Fixed foot of a heavy six-axis robot arm, carrying its vertical first joint. Datum: joint axis at floor level, x forward, z up, in mm.

- Floor: eight M20 bolts at x ±300, y ±220 and x ±232, y ±282.
- Joint reducer: face at z 217, Ø400 spigot, body reaching 60 below the face; 24 M12 on Ø436, the first 7.5° off x, and a Ø10 pin at x 218, y 0. Grease under it must stay in and be drainable.
- Cable pipe: Ø80, its Ø120 flange at z 149; four M6 on Ø102.
- Replaceable crash post: 64 wide at x 35, from y −292 to −252, foot at z 6, one M8 at z 80. It is struck sideways with 135 kN at z 239.
- Connector box: face at x −435, four M8 at y ±96, z 40 and 160; two M6 earth studs at y ±97, z 100. Cables pass from it to the pipe, through a gland whose plate takes four M6 at y ±61, z 52 and 148.
- Only the post may rise above z 217. Beyond 300 from the axis, where the turret's stop dog sweeps round, the limit is z 210.
- Peak loads: 11 kNm about z, 35 kNm overturning.
- Lifted by M24 eye bolts; coolant splashes.
- 300 a year.

The foot must join a round reducer to a rectangular bolt pattern, and leave room for cables below. A hollow dome on a 32 mm plate does this, and a sand casting in ductile iron gives dome, plate and cable neck in one piece. The dome's wall is about 25 mm at its foot.

With 35 kNm overturning in the worst direction, a floor bolt pulls 35,000 × √((0.232 / 0.575)² + (0.282 / 0.512)²) = 24 kN, which M20 bears easily.

The reducer sits in a well whose 25 mm floor shuts its grease off from the cables. A drilled port drains it to the side.

The post stands in a 67 mm wide socket, about 100 mm deep on the post, that flares above so the post can bend. A hatch in the side reaches its screw. A wall across the neck takes the cable gland and shuts the connector box off from the open dome.

Milled faces carry 4 mm of stock. The plate's two long edges are milled as locating sides.

Each eye hole has a cast pad of Ø56, faced at z 38. An M24 eye bolt's shank is 36 mm long, so its collar seats with the tip 2 mm above the floor. On the bare 32 mm plate the collar would stand 4 mm off, and a slanted sling could bend the bolt.

The part in build123d (millimetres):

```python
"""Base."""

import math
from functools import cache
from typing import NamedTuple
from build123d import *

STOCK = 4
DRAFT = 1.5
LEAD_IN = 0.6
PITCH = {3: 0.5, 4: 0.7, 5: 0.8, 6: 1, 8: 1.25, 10: 1.5, 12: 1.75, 16: 2, 20: 2.5, 24: 3}
TAP_DRILL = {3: 2.5, 4: 3.3, 5: 4.2, 6: 5, 8: 6.8, 10: 8.5, 12: 10.2, 16: 14, 24: 21}
CLEARANCE = {3: 3.4, 4: 4.5, 5: 5.5, 6: 6.6, 8: 9, 10: 11, 12: 13.5, 16: 17.5, 20: 24}
SPOT_FACE = {5: 10, 6: 16, 8: 15, 10: 18, 12: 20, 16: 26, 20: 42}
GROOVE_WIDE = 4
GROOVE_DEEP = 2.3
BASE_TOP, PLATE_THICK, BASE_SIDE, BASE_REAR = 217, 32, 320, -435
PLATE_HALF = [(312, 150, 30), (342, 185, 20), (342, 324, 35), (-342, 324, 35)]
DOME = [(0, -4), (300, -4), (297, 118, 330), (240, 221), (0, 221)]
DOME_ROOM = [(0, -40), (275, -40), (273, 113, 200), (242, 172, 6), (222, 172, 6), (218, 128, 10), (0, 128)]
WELL = [(0, 100), (36, 100), (36, 153), (194, 153, 3), (197, 260), (0, 260)]
WELL_FLOOR = 149
NECK_WIDE, NECK_HIGH, NECK_WINDOW, NECK_WINDOW_Z = 230, 200, (160, 140, 20), 100
HATCH_WIDE = 240
HATCH_Z = 103
HATCH_RECESS, HAND_HOLE = (160, 80, 20), (-78, -28, -38, 38, 18)
HATCH_ROOF = [(-BASE_SIDE, -4), (0, -4), (0, 214), (-255, 214), (-BASE_SIDE, 174)]
ANCHORS = [(300, 220), (232, 282)]
EYE_BOLT, EYE_THREAD = (305, 285), 24  # two DIN 580 M24 eye bolts on slanted slings bear 2580 kg
EYE_SEAT = 38  # their shanks are 36 long, and must end above the floor when the collars seat
EYE_PAD = [(0, 28), (30.5, 28), (27, EYE_SEAT + STOCK), (0, EYE_SEAT + STOCK)]  # 56 across where it is faced
DRAIN_Y, DRAIN_Z, DRAIN_RIB = 276, 163, 30
NECK_WALL_X = -297
GLAND_WINDOW = (96, 96, 24)
BOX_SHEET = 2.5
BASE_EARTHS_AT = [(-97, 0), (97, 0)]
BRACKET_SHEET = 3
POST_AT, POST_THICK, POST_PLAY = (35, -292), 40, 3
POST_SOCKET, POST_PILLAR = [(33.5, -40), (33.5, 110, 40), (71, 230)], (124, 62, 14)
X, Y, Z = Vector(1, 0, 0), Vector(0, 1, 0), Vector(0, 0, 1)
SIDES = (-1, 1)
CUT = Mode.SUBTRACT


def on(out, x=0, y=0, z=0):
    """The plane through a point that looks along out."""
    return Plane((x, y, z), x_dir=Y if out.X else X, z_dir=out)


def spot(plane, u, v):
    """A point of the plane; u and v run along the piece's other two axes, whichever way the plane looks."""
    return plane.origin + plane.x_dir * u + (Y if plane.z_dir.Z else Z) * v


def at(plane, u, v):
    return Plane(spot(plane, u, v), x_dir=plane.x_dir, z_dir=plane.z_dir)


def polar(r, angle, centre=(0, 0)):
    return centre[0] + r * math.cos(math.radians(angle)), centre[1] + r * math.sin(math.radians(angle))


def circle_of(r, count, first=0):
    return [polar(r, first + 360 * k / count) for k in range(count)]


def four(u, v, *radius):
    return [(u, v, *radius), (-u, v, *radius), (-u, -v, *radius), (u, -v, *radius)]


def oblong(wide, high, radius=0):
    return four(wide / 2, high / 2, radius)


def between(u0, u1, v0, v1, radius=0):
    return [(u0, v0, radius), (u1, v0, radius), (u1, v1, radius), (u0, v1, radius)]


def both_halves(corners):
    return corners + [(-u, *rest) for u, *rest in corners[::-1]]


def outline(corners, plane=Plane.XY):
    """The face inside the corners, each rounded by its radius."""
    points, runs = [spot(plane, *c[:2]) for c in corners], []
    for k, corner in enumerate(corners):
        here, radius = points[k], corner[2] if len(corner) > 2 else 0
        back, ahead = (points[k - 1] - here).normalized(), (points[(k + 1) % len(points)] - here).normalized()
        half = math.radians(back.get_angle(ahead)) / 2
        leg, sag = radius / math.tan(half), radius / math.sin(half) - radius
        runs.append([here + back * leg, here + (back + ahead).normalized() * sag, here + ahead * leg] if radius else [here])
    edges = []
    for run, following in zip(runs, runs[1:] + runs[:1]):
        if len(run) > 1:
            edges.append(Edge.make_three_point_arc(*run))
        edges.append(Edge.make_line(run[-1], following[0]))
    return Face(Wire(edges))


def slab(corners, plane, high):
    """The outline, extruded from the plane."""
    return Solid.extrude(outline(corners, plane), plane.z_dir * high)


def inset(corners, by):
    """The same outline, moved inward."""
    points = [Vector(*c[:2]) for c in corners]
    hand = math.copysign(1, sum(a.cross(b).Z for a, b in zip(points, points[1:] + points[:1])))
    moved = []
    for k, here in enumerate(points):
        a, b = (Z.cross(run.normalized()) * hand for run in (here - points[k - 1], points[(k + 1) % len(points)] - here))
        new = here + (a + b) * (by / (1 + a.dot(b)))
        moved.append((new.X, new.Y, *corners[k][2:]))
    return moved


def drafted(corners, plane, high, edge=0, draft=DRAFT):
    """The outline, drawn up from the plane with draft; edge rounds its far end."""
    with BuildPart() as part:
        loft([outline(corners, plane), outline(inset(corners, high * math.tan(math.radians(draft))), plane.offset(high))], ruled=True)
        if edge:
            fillet(part.faces().sort_by(Axis(plane.origin, plane.z_dir * high))[-1].edges(), edge)
    return part.part


def turned(profile, plane=Plane.XY, arc=360, start=0):
    """A profile of (radius, height), revolved about the plane's normal."""
    return Solid.revolve(outline(profile, on(-Y)), arc, Axis.Z).moved(plane.location * Rot(0, 0, start))


class Holes(NamedTuple):
    """Like holes that go into a plane; deep is to the end of the full diameter."""
    plane: Plane
    spots: list
    d: float
    deep: float
    tap: int = 0
    thread: float = 0
    kind: str = "drilled"  # or "flat", "reamed"

    def solids(self):
        r, mouth = self.d / 2, (self.tap or self.d) / 2
        step = [(mouth, -self.thread), (r, -self.thread)] if self.tap else []
        one = turned([(0, 1), (mouth, 1), *step, (r, -self.deep), (0, -self.deep - (0 if self.kind == "flat" else 0.6 * r))])
        return [one.moved(at(self.plane, *s).location) for s in self.spots]

    def threads(self):
        mouths = [spot(self.plane, *s) for s in self.spots if self.tap]
        return [thread(False, self.tap, PITCH[self.tap], p, p - self.plane.z_dir * self.thread) for p in mouths]


def thread(male, d, pitch, start, end):
    return {"male": male, "d": d, "pitch": pitch, "from": list(start), "to": list(end)}


def tapped(plane, spots, size, deep):
    return Holes(plane, spots, TAP_DRILL[size], deep + 2 * PITCH[size], size, deep)


class Bolts(NamedTuple):
    """A pattern of cap screws. A joint is the plane where the two pieces meet, looking toward the heads."""
    size: int
    length: int
    grip: float
    spots: list

    def clear(self, joint, sunk=0):
        """Clearance holes, under counterbores if the heads are sunk."""
        seats = [Holes(joint.offset(self.grip + sunk), self.spots, SPOT_FACE[self.size], sunk, kind="flat")] if sunk else []
        return [*seats, Holes(joint.offset(self.grip), self.spots, CLEARANCE[self.size], self.grip + 0.5)]

    def tapped(self, joint, through=0):
        return tapped(joint, self.spots, self.size, (through or self.length - self.grip) + 2 * PITCH[self.size])


class Dowel(NamedTuple):
    """The diamond pin that clocks a piloted joint; half of it stands in each piece."""
    d: int
    length: int
    spot: tuple

    def hole(self, face, through=0):
        return Holes(face, [self.spot], self.d, through or self.length / 2 + 3, kind="reamed")


class Seat(NamedTuple):
    """A milled round face, bore or spigot: all is cut away within d and outside spigot, from above the plane to deep under it."""
    name: str
    plane: Plane
    d: float
    deep: float = 0
    free: float = 0  # the diameter that is open before the cut
    above: float = 0
    spigot: float = 0
    fit: bool = True

    def chamfered(self):
        return self.fit and not self.above

    def solids(self):
        r, inner, top = self.d / 2, self.spigot / 2, self.above + 0.5
        mouth = [(r, -LEAD_IN), (r + LEAD_IN + top, top)] if self.chamfered() else [(r, top)]
        return [turned([(inner, top), (inner, -self.deep), (r, -self.deep), *mouth], self.plane)]


def facing(name, plane, d, free=0, above=STOCK):
    return Seat(name, plane, d, 0, free, above, fit=False)


def recess(name, plane, d, deep, free=0):
    return Seat(name, plane, d, deep, free, fit=False)


class Flat(NamedTuple):
    """A milled flat: the stock over a rectangle of the plane is cut away."""
    name: str
    plane: Plane
    span: tuple

    def solids(self):
        return [slab(between(*self.span), self.plane, STOCK + 2)]


def machine(features):
    """Cuts the features from the part that is being built."""
    add([solid for feature in features for solid in feature.solids()], mode=CUT, clean=False)


def blend(part, solids, radius, where=bool):
    """Adds the solids to the part that is being built, with a cast fillet where they meet it."""
    add(solids)
    fillet(part.edges(Select.NEW).filter_by(where), radius)


ANCHOR_BOLTS = Bolts(20, 65, PLATE_THICK - 2, [s for a in ANCHORS for s in four(*a)])
HATCH_SCREWS = Bolts(6, 12, 2.5, four(101, 50))
BOX_SCREWS = Bolts(8, 16, BOX_SHEET, four(96, 60))
PIPE_SCREWS = Bolts(6, 16, 8, circle_of(51, 4, 45))
J1_CASE_BOLTS = Bolts(12, 70, 50, circle_of(218, 24, 7.5))
GLAND_SCREWS = Bolts(6, 12, BRACKET_SHEET, four(61, 48))
POST_SCREW = Bolts(8, 30, 16, [(0, 80)])
DOWELS = {  # one in each face of each reducer
    ("J1", "case"): Dowel(10, 36, (218, 0)), ("J1", "carrier"): Dowel(10, 36, polar(170, 5)),
    ("Shoulder", "case"): Dowel(10, 36, (-180, 0)), ("Shoulder", "carrier"): Dowel(10, 36, polar(133, 45)),
    ("J4", "case"): Dowel(8, 20, (134, 0)), ("J4", "carrier"): Dowel(8, 20, (96, 0)),
    ("J5", "case"): Dowel(8, 20, polar(110, 10)), ("J5", "carrier"): Dowel(8, 20, (61, 0)),
    ("J6", "case"): Dowel(8, 20, (-94, 0)), ("J6", "carrier"): Dowel(8, 20, (56, 0)),
}


def grease_port(plane, spots, deep):
    """M10 ports into a grease room."""
    return Holes(plane, spots, TAP_DRILL[10], deep, 10, 13)


BASE_FACE, BASE_BACK = on(Z, z=BASE_TOP), on(-X, BASE_REAR, 0, NECK_WINDOW_Z)
HATCH, BASE_FAR_SIDE = (on(Y * side, 0, side * BASE_SIDE, HATCH_Z) for side in SIDES)
EYE_HOLES = tapped(on(Z, z=EYE_SEAT), four(*EYE_BOLT), EYE_THREAD, EYE_SEAT + 2 * PITCH[EYE_THREAD])
BASE_DRAIN = grease_port(on(Y, 0, DRAIN_Y, DRAIN_Z), [(0, 0)], 83)  # from under the J1 reducer
POST_FACE, NECK_WALL = on(-Y, *POST_AT), on(-X, NECK_WALL_X, 0, NECK_WINDOW_Z)
BASE_FEATURES = [
    Flat("sole", on(-Z), (-445, 345, -325, 325)),
    *[Flat("locating side", side, (-360, 360, -HATCH_Z - 1, PLATE_THICK + 1 - HATCH_Z)) for side in (HATCH, BASE_FAR_SIDE)],
    facing("reducer face", BASE_FACE, 490, 390), Seat("reducer pilot", BASE_FACE, 400, 14, 390),
    facing("pipe face", on(Z, z=WELL_FLOOR), 130, 72), recess("O-ring seat", on(Z, z=WELL_FLOOR), 80 + 2 * GROOVE_WIDE, GROOVE_DEEP, 72),
    Seat("pipe pilot", on(Z, z=WELL_FLOOR - GROOVE_DEEP), 80, 20, 72),
    *[facing("eye bolt seat", on(Z, *s, EYE_SEAT), 60) for s in four(*EYE_BOLT)],
    EYE_HOLES, *(ANCHOR_HOLES := ANCHOR_BOLTS.clear(on(Z), 3)), J1_CASE_BOLTS.tapped(BASE_FACE), PIPE_SCREWS.tapped(on(Z, z=WELL_FLOOR)),
    BOX_SCREWS.tapped(BASE_BACK), tapped(BASE_BACK, BASE_EARTHS_AT, 6, 14), HATCH_SCREWS.tapped(HATCH),
    DOWELS["J1", "case"].hole(BASE_FACE), BASE_DRAIN, GLAND_SCREWS.tapped(NECK_WALL), *POST_SCREW.clear(POST_FACE),
]


@cache
def base_skin():
    sole = on(Z, z=-STOCK)
    with BuildPart() as hatch:
        add(drafted(oblong(HATCH_WIDE, 700), sole, 230))
        add(slab(HATCH_ROOF, on(X, -200), 400), mode=Mode.INTERSECT)
    with BuildPart() as part:
        add(drafted(PLATE_HALF + [(x, -y, r) for x, y, r in PLATE_HALF[::-1]], sole, PLATE_THICK + STOCK, 3))
        blend(part, turned(DOME), 8, lambda edge: edge.center().Z > 0)
        add(hatch.part)
        add(drafted(between(BASE_REAR - 20, -200, -NECK_WIDE / 2, NECK_WIDE / 2, 10), sole, NECK_HIGH + STOCK, 8, draft=1))
        split(bisect_by=BASE_BACK, keep=Keep.BOTTOM)
        add(drafted(between(-DRAIN_RIB / 2, DRAIN_RIB / 2, 230, DRAIN_Y + 1, 4), on(Z, z=DRAIN_Z - 38), 54, 3))
        add([turned(EYE_PAD, on(Z, *s)) for s in four(*EYE_BOLT)])
    return part.part


@cache
def base_room():
    with BuildPart() as part:
        add(turned(DOME_ROOM))
        add(drafted(between(-DRAIN_RIB / 2, DRAIN_RIB / 2, 200, 290, 6), on(Z, z=DRAIN_Z + 16), -32, 4), mode=CUT)
        add(drafted(oblong(*POST_PILLAR), on(Z, POST_AT[0], POST_AT[1] + POST_PILLAR[1] / 2, -STOCK), 180, draft=-1), mode=CUT)
        add(turned(WELL))
        add([slab(oblong(*NECK_WINDOW), NECK_WALL, NECK_WALL_X - BASE_REAR + 40), slab(oblong(*GLAND_WINDOW), NECK_WALL, -60)])
        add([slab(oblong(*HATCH_RECESS), on(-Y, 0, POST_AT[1] - POST_SCREW.grip, HATCH_Z), 52), slab(between(*HAND_HOLE), HATCH, -85)])
        add(slab(both_halves(POST_SOCKET), POST_FACE, -POST_THICK - POST_PLAY))
    return part.part


with BuildPart() as part:
    add(base_skin())
    add(base_room(), mode=CUT)
    machine(BASE_FEATURES)

result = part.part
```
